This lid closes the removable battery of a toy quadcopter. Datum: x right, y forward, z up from the floor.

It meets a tray 22.4 mm wide, from y = −27.7 to 29.5, at z = 10.2 mm. The tray's 0.75 mm wall has a step 0.65 mm deep in its inner half. Screws of 1.4 × 5 mm, with heads 2.7 mm across and 1.16 mm high, go down at (0, 15.7) and (0, −29.6). The battery slides under a roof at z = 14.3. Inside, a pouch cell reaches y = 13.3 and z = 12.35 and carries a soft pad 1 mm thick, which gives way as the cell swells. A charging board, 20.4 mm wide and centred on x = 0, lies loose with its top at z = 8.6. It has 1.2 mm holes at (−8.6, 26.9) and (−8.6, 18.9), an indicator lamp at (−6.1, 18.9), a USB-C port facing right at y = 22.9 and a 6 × 3.2 mm plug facing forward at x = 0. Port and plug are centred at z = 10.2. The charger gives off heat. Yearly quantity: 100,000.

The lid is injection moulded in polypropylene with a 0.75 mm wall. Its top at z = 14.0 leaves 0.3 mm under the roof, and its inside leaves 0.9 mm over the cell, which holds the pad lightly and gives room to swell.

A lip 0.33 mm wide and 0.6 mm high drops into the tray's step and keeps the thin walls in line. The front screw sits in a well, the rear one on an ear behind the case. Both heads bear on 0.9 mm of plastic and stay below the top, so nothing scrapes the roof.

The board needs no screws of its own. Two posts press on it, and pins at their ends enter its holes and place it. The posts are too slender for the push of the USB plug: 20 N, shared by two posts 4.65 mm long and 2 mm thick, would put about 60 MPa on their roots, and polypropylene yields near 30 MPa. The battery plug's side meets its cut-out after 0.1 mm and the board's edge meets the tray's wall after 0.2 mm, and these take the push. A half partition keeps the cell away from the board.

The openings for port and plug are half cut-outs at the split, so the mould opens straight. A 1.2 mm hole shows the lamp, and three slots vent the charger.

CAD program (CadQuery, mm):

```python
"""Pack lid."""

import math
import cadquery as cq

GAP = 0.2  # between mouldings that lie side by side
DRAFT = 1
SLOPE = math.tan(math.radians(DRAFT))
BOSS_D = 3.4
CLEAR_D = 1.8
BOARD_T = 0.8
PACK_W = 22.4
PACK_Y = (-27.7, 29.5)
PACK_LOW = 3.6
PACK_SPLIT = 10.2
PACK_TOP = 14
PACK_R = 1.6
PACK_WALL = 0.75
PACK_LIP = (0.33, 0.6)  # on the lid, locates it in the tray's rebate: width, height
PACK_SCREW_Y = (15.7, -29.6)
PACK_WELL = 2.9  # sinks the front screw's head
PACK_EAR_T = 0.9  # under the screws' heads
PARTITION_Y = 13.55  # the face that the cell bears on
CHARGER_Y = 22.9
CHARGER_Z = 7.8
LID_PINS = [(-8.6, 26.9), (-8.6, 18.9)]
CHARGE_LED_AT = (-6.1, 18.9)
USB_OPENING = (9.2, 3.5)  # USB-C receptacle, 8.94 x 3.26
POWER_PLUG = (6, 7.5, 3.2)  # on the pack: width, length, height


def rounded(width, length, radius):
    """A rectangle with round corners."""
    return cq.Sketch().rect(width, length).vertices().fillet(radius)


def drafted_block(width, length, radius, low, high, y=0):
    """A block with round corners, of that size at `low`, that narrows by its draft toward `high` (above or below)."""
    less = SLOPE * abs(high - low)
    return (
        cq.Workplane("XY", origin=(0, y, low))
        .placeSketch(
            rounded(width, length, radius),
            rounded(width - 2 * less, length - 2 * less, radius - less).moved(
                cq.Location(cq.Vector(0, 0, high - low))
            ),
        )
        .loft(ruled=True)
    )


POWER_Z = CHARGER_Z + BOARD_T + POWER_PLUG[2] / 2  # axis of the battery plug
PACK_L = PACK_Y[1] - PACK_Y[0]
PACK_MID = sum(PACK_Y) / 2


def pack_block(z, wall=0.0):
    """Half of the pack from its split to z, or the room `wall` inside it."""
    end = z + math.copysign(wall, PACK_SPLIT - z)
    return (
        drafted_block(PACK_W - 2 * wall, PACK_L - 2 * wall, PACK_R + 0.4 - wall, PACK_SPLIT, end, PACK_MID)
        .faces(cq.selectors.NearestToPointSelector((0, PACK_MID, end)))
        .edges()
        .fillet(PACK_R - wall)
    )


def pack_lip(play=0.0):
    """The step joint of lid and tray, on the inner half of the wall: the lid's lip or, with play, the tray's rebate."""
    outer, inner = (
        cq.Workplane("XY", origin=(0, PACK_MID, PACK_SPLIT))
        .placeSketch(rounded(PACK_W - 2 * inset, PACK_L - 2 * inset, PACK_R + 0.4 - inset))
        .extrude(-PACK_LIP[1] - play)
        for inset in (PACK_WALL - PACK_LIP[0] - play, PACK_WALL + play)
    )
    return outer.cut(inner)


def pack_openings():
    """For the power plug in front and the USB-C receptacle at the right."""
    plug = cq.Workplane("XY", origin=(0, PACK_Y[1], POWER_Z)).box(
        POWER_PLUG[0] + GAP, 2 * PACK_WALL + 0.6, POWER_PLUG[2] + GAP
    )
    usb = (
        cq.Workplane("YZ", origin=(PACK_W / 2 - PACK_WALL - 0.3, CHARGER_Y, POWER_Z))
        .placeSketch(rounded(*USB_OPENING, 1.2))
        .extrude(2)
    )
    return plug.union(usb)


def partition(root, edge):
    """Half of the flat wall between the cell and the charging board, from inside the floor or roof to its edge."""
    wall = drafted_block(PACK_W, PACK_WALL + 0.1, 0.2, root, edge, PARTITION_Y + PACK_WALL / 2)
    return wall.intersect(pack_block(PACK_LOW if root < PACK_SPLIT else PACK_TOP, PACK_WALL / 2))


def pack_well():
    """Sinks the front screw's head into the lid."""
    return cq.Solid.makeCone(
        PACK_WELL / 2,
        PACK_WELL / 2 + 0.05,
        PACK_TOP - PACK_SPLIT - PACK_EAR_T,
        pnt=cq.Vector(0, PACK_SCREW_Y[0], PACK_SPLIT + PACK_EAR_T),
    )


ear = (  # ear for the rear screw
    cq.Workplane("XY", origin=(0, PACK_SCREW_Y[1] + 1, PACK_SPLIT))
    .placeSketch(rounded(2 * BOSS_D, BOSS_D + 2.4, 1.5))
    .extrude(PACK_EAR_T)
)
screw_boss = cq.Solid.makeCone(
    PACK_WELL / 2 + 0.65,
    PACK_WELL / 2 + 0.7,
    PACK_TOP - PACK_WALL / 2 - PACK_SPLIT,
    pnt=cq.Vector(0, PACK_SCREW_Y[0], PACK_SPLIT),
)
screw_holes = (
    cq.Workplane("XY", origin=(0, 0, PACK_SPLIT))
    .pushPoints([(0, y) for y in PACK_SCREW_Y])
    .circle(CLEAR_D / 2)
    .extrude(PACK_EAR_T)
)

lid = (
    pack_block(PACK_TOP)
    .union(ear)
    .cut(pack_block(PACK_TOP, PACK_WALL))
    .union(pack_lip())
    .union(partition(PACK_TOP, PACK_SPLIT + GAP))
    .union(screw_boss)
    .cut(pack_well())
    .cut(screw_holes)
)

for x, y in LID_PINS:  # hold the charging board down, and locate it by pins in its holes
    board_top = CHARGER_Z + BOARD_T
    lid = lid.union(
        cq.Solid.makeCone(0.9, 1, PACK_TOP - PACK_WALL / 2 - board_top, pnt=cq.Vector(x, y, board_top))
    ).union(cq.Solid.makeCone(0.45, 0.55, BOARD_T, pnt=cq.Vector(x, y, CHARGER_Z)))

charge_led = cq.Workplane("XY", origin=(*CHARGE_LED_AT, PACK_TOP)).circle(0.6).extrude(-PACK_WALL)
vents = (  # vents over the charger
    cq.Workplane("XY", origin=(-3.5, CHARGER_Y + 1, PACK_TOP))
    .rarray(2.4, 1, 3, 1)
    .slot2D(6, 1.2, 90)
    .extrude(-PACK_WALL)
)

result = lid.cut(charge_led).cut(vents).cut(pack_openings())
```
